Four times a year we need the piece that joins a strain wave gear's cup to a wheel's output shaft and at the same time clamps the inner rings of the shaft's 40 mm bore bearings. From the shaft's end face as zero, the bearing ring's face stands 0.02 mm proud of it toward the cup, the shaft has an 11 mm bore, six M4 threads on a 20 mm circle from 0° and two 3 mm dowels on 21.5 mm at 30° and 210°; the cup's 27.2 mm boss, 3 mm thick with the same bore and pattern, faces it 9 mm away. Up to 40 N m passes through, a 4 mm encoder rod must be held on the axis, the housing leaves a 48 mm bore, and the space is greased and closed.

Three jobs share 9 mm of length: centring, torque and clamping the bearing.

A pilot of 10.97 mm at each end, 2 mm long into the cup and 3 mm into the shaft, centres both in their 11 mm bores. Between them the body steps from 27.2 mm, the cup's boss, to a 44 mm flange 4.5 mm thick, which reaches past the 40 mm bearing bore and presses on the inner ring.

If the dowels took all the torque, each would carry 40 / 0.0215 = 1.86 kN. Each hole takes that in over half of its 9 mm and passes it on over the other half, at 138 MPa, which 7075 bears with a wide margin. Their holes are 3.03 mm, reamed with cup and shaft screwed on, so both dowels share the load. The price is a marked set.

The piece is turned, with six 4.5 mm screw holes milled and a 4 mm bore reamed through for the encoder rod.

The model, in build123d:

```python
"""Bearing clamp. Lies between cup and output shaft, centres both, and preloads the bearings' inner rings.

The shaft's end face is at z = 180, and the cup's boss faces it at z = 171.
"""

import math
from typing import NamedTuple
from build123d import *

class Holes(NamedTuple):
    """A pattern of holes, sunk from a plane. kind: drill, ream or tap, each through or blind; a matched ream goes in through the mating piece, and its dowel stops on the drill's cone."""

    plane: Plane
    spots: list
    d: float
    depth: float
    kind: str = "drill"


def polar(radius, angle):
    return radius * math.cos(math.radians(angle)), radius * math.sin(math.radians(angle))


def bolt_circle(diameter, count, first=0):
    return [polar(diameter / 2, first + 360 * k / count) for k in range(count)]


def facing(way, at):
    """The plane that looks along an axis; its coordinates are x and y, x and z, or y and z, the second reversed for -z, +y and -x."""
    normal = Vector(*[(way[1] == axis) * (1 if way[0] == "+" else -1) for axis in "xyz"])
    return Plane(origin=[at * (way[1] == axis) for axis in "xyz"], x_dir=(0, 1, 0) if way[1] == "x" else (1, 0, 0), z_dir=normal)


def holes_in(way, at, spots, d, depth, kind="drill"):
    """Holes in the face that looks that way; spots are the piece's own two other coordinates."""
    flip = -1 if way in ("-z", "+y", "-x") else 1
    return Holes(facing(way, at), [(u, flip * v) for u, v in spots], d, depth, kind)


PITCH = {2.5: 0.45, 3: 0.5, 4: 0.7, 5: 0.8, 6: 1, 10: 1, 12: 1, 16: 1, 30: 1}
CLEAR = {2.5: 2.7, 3: 3.4, 4: 4.5, 5: 5.5, 6: 6.6, 12: 12.4}
LEAD_IN = 0.4
SLIP = 0.03  # dowel holes over their size, in the piece that comes off
CUP_BOSS = 27.2
INNER_LAND = 44
CUP_END = 171
OUTPUT_Y = 180
CUP_PILOT = 11
ENCODER_PIN = (4, 100)
DOWEL = (3, 8)
CUP_BOLTS = bolt_circle(20, 6)
CUP_DOWELS = bolt_circle(21.5, 2, 30)
BEARING_CLAMP = ([(CUP_PILOT - 0.03, CUP_END - 2, CUP_END), (CUP_BOSS, CUP_END, OUTPUT_Y - 4.5), (INNER_LAND, OUTPUT_Y - 4.5, OUTPUT_Y), (CUP_PILOT - 0.03, OUTPUT_Y, OUTPUT_Y + 3)],
                 [(ENCODER_PIN[0], CUP_END - 2, OUTPUT_Y + 3)])
CLAMP_DOWEL_HOLES = holes_in("-z", CUP_END, CUP_DOWELS, DOWEL[0] + SLIP, OUTPUT_Y - CUP_END, "ream")
BEARING_CLAMP_HOLES = [holes_in("+z", OUTPUT_Y, CUP_BOLTS, CLEAR[4], OUTPUT_Y - CUP_END), CLAMP_DOWEL_HOLES]


def stepped(steps, outside):
    """One side of a turned section as (radius, z) points, with a lead-in on each outer corner."""
    sign, points = 1 if outside else -1, []
    for k, (d, z0, z1) in enumerate(steps):
        for z, way, other in ((z0, 1, k - 1), (z1, -1, k + 1)):
            drop = sign * (d - steps[other][0]) / 2 if 0 <= other < len(steps) else d
            corner = [(d / 2 - sign * LEAD_IN, z), (d / 2, z + way * LEAD_IN)] if d and drop > LEAD_IN else [(d / 2, z)]
            points += corner[::way]
    return points


def half_section(outside, inside):
    with BuildSketch(Plane.XZ) as sketch:
        Polygon(*stepped(outside, True), *stepped(inside, False)[::-1], align=None)
    return sketch.sketch


def post(d, z0, z1, mode=Mode.ADD):
    with Locations((0, 0, (z0 + z1) / 2)):
        Cylinder(d / 2, abs(z1 - z0), mode=mode)


def on(plane, spots):
    return [plane.location * Pos(*spot) for spot in spots]


def sink(patterns):
    for holes in patterns:
        with Locations(*on(holes.plane, holes.spots)):
            post(holes.d, -holes.depth, 0, Mode.SUBTRACT)
            if holes.kind == "blind tap":
                post(holes.d - PITCH[holes.d], -holes.depth - 3 * PITCH[holes.d], 0, Mode.SUBTRACT)
            if holes.kind == "blind ream":
                post(holes.d - 0.2, -holes.depth - 1, 0, Mode.SUBTRACT)


steps = BEARING_CLAMP
holes = BEARING_CLAMP_HOLES

with BuildPart() as piece:
    revolve(half_section(*steps), Axis.Z)
    sink(holes)

result = piece.part
```
